The hand holds a teapot by this piece, the top of its folding overhead handle. Take the pivot axis as height zero and measure sideways from the pot's middle. Each end rests on a pad 5 mm long and 6 mm wide, 43.5 to 48.5 mm out, hollowed to 13.25 mm radius about a point 42.25 mm out and 42.9 mm up. The lid's knob reaches 34.5 mm up and fingers need 30 mm above it; the gift box allows 80 mm in all. Snatching up the full pot puts 50 N on the middle, held by 25 N on each side in line with the pivots, 46 mm out. The ends are joined by heat, which softens metal, and the surface is silver-plated. 300 a year.

Strength after brazing settles the material. At the crown, 25 N at 46 mm gives 1,150 N·mm. A section 14 mm broad and 2.5 mm thick, with rounded edges, has a modulus of about 13.8 mm³, so the stress is 83 MPa. Soft nickel silver bears that; soft brass would be close to yielding.

The strip is cut from plate, then rolled and curled. It narrows from 14 mm at the crown, where the moment and the fingers are, to 9 mm at the ends.

The middle of the crown is 69.5 mm up, which leaves 33.7 mm over the knob and keeps the top at 70.8 mm. The line is made of tangent arcs of 125, 30 and 12 mm radius with short flats between them. The last arc's outer face fits the hollow pads. All four edges are rounded to 1 mm for the hand.

CAD program (CadQuery, mm):

```python
"""Bail arch. Heights are from the table under the pot, 112.5 mm below the pivot axis."""

from math import cos, pi, radians, sin
import cadquery as cq

PLATE = 2.5
ARCH_Z, ARCH_ARCS, ARCH_FLAT = 182, [(125, -14), (30, -46), (12, -120)], 2.5  # radius and angle, from the crown down
ARCH_CROWN_W, ARCH_END_W, ARCH_EDGE = 14, 9, 1


def arcs(start, heading, turns, flat=0):
    """Tangent arcs, with or without a flat between them."""
    x, z = start
    line = cq.Workplane("XZ").moveTo(x, z)
    for i, (radius, angle) in enumerate(turns):
        if flat and i:
            x += flat * cos(radians(heading))
            z += flat * sin(radians(heading))
            line = line.lineTo(x, z)
        points = []
        for turn in (angle / 2, angle):
            chord = 2 * radius * sin(radians(abs(turn) / 2))
            direction = radians(heading + turn / 2)
            points.append((x + chord * cos(direction), z + chord * sin(direction)))
        line = line.threePointArc(*points)
        x, z = points[-1]
        heading += angle
    return line.wire().val()


def across(line, t):
    """The plane square to a line of the side view, with x along the thickness."""
    tangent = line.tangentAt(t)
    return cq.Plane(line.positionAt(t), cq.Vector(-tangent.z, 0, tangent.x), tangent)


def arch_line():
    """The middle of the arch, from the crown to one end."""
    return arcs((0, ARCH_Z), 0, ARCH_ARCS, ARCH_FLAT)


def arch_breadth(t):
    return ARCH_END_W + (ARCH_CROWN_W - ARCH_END_W) * cos(t * pi / 2) ** 2


line = arch_line()
sections = []
for t in (k / 30 for k in range(31)):
    section = cq.Workplane("XY").rect(PLATE, arch_breadth(t)).val()
    section = section.fillet2D(ARCH_EDGE, section.Vertices())
    sections.append(section.moved(cq.Location(across(line, t))))

arch = cq.Workplane(obj=cq.Solid.makeLoft(sections)).mirror("YZ", union=True)

result = arch
```
